This housing guides a finger-operated slide latch in a filter door. It goes in from outside and must stay put without tools or screws.

Take the latch's centre and the door's outer face as datum, with +x toward the door's near edge. The door is 1.2 mm steel, 1.4 with its powder, and has an opening 40.2 mm along x and 21.8 mm across.

The slider's block is 18.4 mm wide and 19.5 mm long, and its back lies 10 mm behind the datum. It must travel 4.5 mm and stop at both ends, the latched one at x = 12. It is pushed in from behind and must not fall out again. Its tongue, 12 mm wide, leaves toward +x between 1.8 and 6.5 mm deep. A flap, 15.4 mm wide and between 0.2 and 1.8 mm deep, reaches 6 mm past the block toward −x; flap and tongue lie under the housing's face and keep the slider from coming out at the front.

A coil spring of 5.5 mm diameter, its axis 6 mm deep, pushes the slider toward +x from a seat at x = −19 with 3 to 6 N. Plan for 12,000 a year, used indoors.

Snaps must hold it in the door and hold the slider in it, so I mould it in ABS, which is tough enough to flex.

A bezel, 42 × 26 mm and 2.5 mm proud, covers the opening's edges. Behind it stand two side walls and one end wall; the +x end is open for the tongue. Barbs on the side walls spring out 0.7 mm past the opening's edge on each side. They sit 1.5 mm deep, which leaves 0.1 mm over the coated sheet.

Walls joined to the bezel all along would be too stiff to pass the opening. A slit, 23 mm long and 0.8 mm high, frees their middle.

The window is 24 mm long. With a 19.5 mm slider that gives the 4.5 mm of travel, and the window's ends are the stops. Hooks on the side walls reach 0.8 mm in behind the slider's back. A recess 0.6 mm deep in the end wall seats the spring. Two slides in the mould form the slits and barbs.

The part in build123d (millimetres):

```python
"""Latch body."""

from build123d import *

T = 1.21  # the door's sheet steel
COATS = 0.2  # room for the powder on two faces
BEZEL = (42, 26, 2.5)
LATCH_WINDOW = (24, 19)
SLIDER_W = 18.4
LATCH_WALL = 1.5
LATCH_DEPTH = 10
LATCH_END = 18.4
LATCH_SLIT = (23, 0.8)
LATCH_BARB = 8
LATCH_HOOK = 14
LATCH_BACK = -LATCH_DEPTH - 2
BARB_Z = -T - COATS - 0.1
SPRING_D = 5.5
SPRING_Z = -6
SPRING_SEAT = 0.6
CUT = Mode.SUBTRACT


def slab(w, h, z0, z1, at=((0, 0),), mode=Mode.ADD):
    with Locations(*[(x, y, (z0 + z1) / 2) for x, y in at]):
        Box(w, h, abs(z1 - z0), mode=mode)


def drafted(w, h, z0, z1, at=(0, 0), r=0, draft=1):
    """A block w x h at z0 that narrows toward z1."""
    with BuildPart() as block:
        with BuildSketch(Plane.XY.offset(z0)), Locations(at):
            RectangleRounded(w, h, r) if r else Rectangle(w, h)
        extrude(amount=z1 - z0, taper=draft)
    return block.part


def prism(plane, length, *outline):
    with BuildPart() as body:
        with BuildSketch(plane):
            Polygon(*outline, align=None)
        extrude(amount=length / 2, both=True)
    return body.part


def latch_window():
    return drafted(LATCH_WINDOW[0] + 0.06, LATCH_WINDOW[1], BEZEL[2], -LATCH_DEPTH - 0.2, draft=0.6)


w, back = SLIDER_W / 2, LATCH_BACK
out, length = w + LATCH_WALL, 2 * (LATCH_END + LATCH_WALL)
with BuildPart() as body:
    add(drafted(length, 2 * out, 0, back, draft=0.6))
    add(drafted(length, 2 * w + 0.3, back, 0, (LATCH_WALL, 0), draft=0.6), mode=CUT)
    slab(2 * SPRING_SEAT, SPRING_D + 0.6, back, SPRING_Z + SPRING_D / 2 + 0.3, [(-LATCH_END, 0)], CUT)
    slab(LATCH_SLIT[0], BEZEL[1], -LATCH_SLIT[1], 0, mode=CUT)  # frees the side walls to spring
    add(drafted(*BEZEL[:2], 0, BEZEL[2], r=1.5, draft=3))
    chamfer(body.faces().sort_by(Axis.Z)[-1].edges(), 0.6)
    for s in (-1, 1):
        add(prism(Plane.YZ, LATCH_BARB, (s * (out - 0.5), BARB_Z), (s * (out + 0.9), BARB_Z), (s * (out - 0.5), -8)))  # barb behind the door
        add(prism(Plane.YZ, LATCH_HOOK, (s * (w + 0.5), -LATCH_DEPTH - 0.2), (s * (w - 0.8), -LATCH_DEPTH - 0.2), (s * (w - 0.8), -LATCH_DEPTH - 0.7), (s * (w + 0.5), back)))  # hook behind the slider
    add(latch_window(), mode=CUT)

result = body.part
```
